A robot's tool shaft hangs in a pair of ball bearings, and its own shoulder is too small to press on them. Fill the gap between shoulder and bearing.

The shaft is 16 mm across above and 15 mm below the step. The bearings are 15 × 28 × 7; the upper face of their inner ring lies 3 mm under the shoulder and is 19.2 mm across. Above the outer rings a fixed lid leaves a round room of 24 mm. A nut under the bearings pulls shaft, your part and inner rings together.

The lift drive pulls the shaft up through here with up to 240 N, and a run into the lower end of travel puts about 1.3 kN on it (estimated). Everything turns together at up to 117 rpm. The space is greased and sealed. One per robot, 600 a year.

The shoulder is only half a millimetre wide, while a bearing's inner ring has a rounded corner that uses up most of that. A separate ring takes the load on the narrow step and passes it to the full face of the inner ring.

The bore is 15.08 mm, a free fit with 0.08 mm of play. Contact with the shoulder is then π/4 × (16² − 15.08²) = 22 mm², and 1.3 kN gives about 60 MPa. The nut's clamping comes on top, so I use C45, turned from bar and blackened.

The bore's upper edge stays sharp, because a chamfer there would eat the contact. It has only 0.04 mm of room a side: on a root radius of 0.2 mm in the shaft's step the edge would ride up and hold the ring 0.08 mm off the shoulder. So I ask the shaft's designer for a relief groove right under the step, 1 mm wide and 0.2 mm deep (14.6 mm across), with a corner radius of 0.2 mm at most. That radius ends at 14.6 + 2 × 0.2 = 15 mm across, inside the ring's bore, and leaves the 22 mm² whole. The ring goes only on a shaft that has this groove. The other three edges are broken by 0.3 mm.

At 19 mm the outside stays within the inner ring's face and turns with 2.5 mm of room in the lid. The thickness is 3 mm, as the gap asks.

The part in build123d (millimetres):

```python
"""Thrust ring."""

import math
from build123d import *

PLAY = 0.04


def eased(*points):
    """A turned profile (r, z); a third number cuts that corner by so much."""
    out = []
    for before, here, after in zip(points[-1:] + points[:-1], points, points[1:] + points[:1]):
        for other in (before, after) if len(here) == 3 else ():
            share = here[2] / math.dist(here[:2], other[:2])
            out.append((here[0] + (other[0] - here[0]) * share, here[1] + (other[1] - here[1]) * share))
        out += [here] if len(here) == 2 else []
    return out


TOOL_BEARING = (15, 28, 7)
THRUST_T = 3


def turned(profile, mode=Mode.ADD):
    with BuildSketch(Plane.XZ) as section:
        Polygon(*profile, align=None)
    revolve(section.sketch, Axis.Z, mode=mode)


THRUST_RING_PROFILE = eased((TOOL_BEARING[0] / 2 + PLAY, 0, 0.3), (9.5, 0, 0.3), (9.5, THRUST_T, 0.3), (TOOL_BEARING[0] / 2 + PLAY, THRUST_T))
profile = THRUST_RING_PROFILE

with BuildPart() as part:
    turned(profile)

result = part.part
```
